The right fin of a camera aircraft needs its rudder. Measure along the hinge line, z up, from the boom's level; x runs aft from the hinge axis.

The hinge line leans back 9.6°. The rudder covers the fin's back edge from z −122 to 224, and its ends must be level when it stands on the aircraft. The fin is about 12 thick there, with a flat face at x −0.5. Chord behind the axis: up to 60.

Three hinge points at z −104, 45 and 190 have shanks 4.7 across that reach 16 aft of the axis. A lever plate, 3 thick, enters from the inboard side at z −82. Its tongue spans x 8 to 26 and reaches 2 past the middle plane.

Travel is ±25°. The rod can pull with 100 N at stall, 22 from the axis. Keep it light, since it sits far aft. 30 a year, outdoors.

Mass at the tail has to be balanced in the nose, so I saw the rudder from a solid cedar moulding. It weighs about 40 g and needs no ribs or skin.

The section is 10.8 mm thick near the hinge and tapers to 1.4 mm at 51.5 mm. Its front is bevelled to a narrow nose. At 25° the thick corner comes forward to x 0.9 and clears the fin. A square front would reach x −2 and strike it.

Both ends are mitred by 9.6° to stand level. The hinge holes are 4.8 mm wide and 16.5 deep, for glued shanks. The lever's slot is 3.2 mm wide and stops 2 mm past the middle, which leaves only 1 to 3 mm of wood on the far side. That is the thin spot. Paint keeps the damp out.

The part in build123d (millimetres):

```python
"""Right rudder."""

import math
from types import SimpleNamespace as Sizes
from build123d import *

ADD, CUT, KEEP = Mode.ADD, Mode.SUBTRACT, Mode.INTERSECT
RAKE = 9.6
RUDDER = Sizes(section=[(0.3, 0.6), (0.3, -0.6), (3.5, -5.4), (51.5, -0.7), (51.5, 0.7), (3.5, 5.4)],
               ends=(-122.5, 224), mitres=(RAKE, RAKE), hinges=(-104, 45, 190), horn=-82)
HINGE_D = 4.7
HINGE_SHANK = 16
HORN_T = 3
HORN_TONGUE = (8, 26)
HORN_SUNK = 2
X = Vector(1, 0, 0)
Z = Vector(0, 0, 1)


def boss(d, start, way, long, mode=ADD, on=Location()):
    with Locations(on * at(start, way)):
        Cylinder(d / 2, long, align=(Align.CENTER, Align.CENTER, Align.MIN), mode=mode)


def bore(d, start, way, deep, on=Location()):
    boss(d, start, way, deep, CUT, on)


def pad(corners, plane, amount, radius=0, mode=ADD):
    """A polygon, with rounded corners if asked, extruded from a plane."""
    with BuildSketch(plane) as outline:
        with BuildLine():
            Polyline(*corners, close=True)
        make_face()
        if radius:
            fillet(outline.vertices(), radius)
    extrude(outline.sketch, amount, dir=plane.z_dir, mode=mode)


def oblong(x, y, w, h):
    return [(x - w / 2, y - h / 2), (x + w / 2, y - h / 2), (x + w / 2, y + h / 2), (x - w / 2, y + h / 2)]


def at(origin, z=Z, x=None):
    return Location(Plane(origin=origin, x_dir=x, z_dir=z))


def moulding(section, ends, mitres=(0, 0)):
    """A wooden moulding along z, with mitred ends."""
    pad(section, Plane.XY.offset(ends[0] - 20), ends[1] - ends[0] + 40)
    cuts = [[(x, z + x * math.tan(math.radians(mitre))) for x in (-5, 80)] for z, mitre in zip(ends, mitres)]
    pad(cuts[0] + cuts[1][::-1], Plane.XZ.offset(-20), 40, mode=KEEP)


def horn_slot(size):
    """Corners, in x and z, of the slot for a horn's tongue."""
    return oblong(sum(HORN_TONGUE) / 2, size.horn, HORN_TONGUE[1] - HORN_TONGUE[0] + 3.2, HORN_T + 0.2)


size = RUDDER
horn_side = -1

with BuildPart() as surface:
    moulding(size.section, size.ends, size.mitres)
    for z in size.hinges:
        bore(HINGE_D + 0.1, (0, 0, z), X, HINGE_SHANK + 0.5)
        with Locations(at((HINGE_SHANK + 1.2, 0, z), X)):
            Cone((HINGE_D + 0.1) / 2, 0, 1.4, mode=CUT)  # the drill's point
    pad(horn_slot(size), Plane.XZ.offset(horn_side * HORN_SUNK), -horn_side * 20, 1.5, CUT)

result = surface.part
```
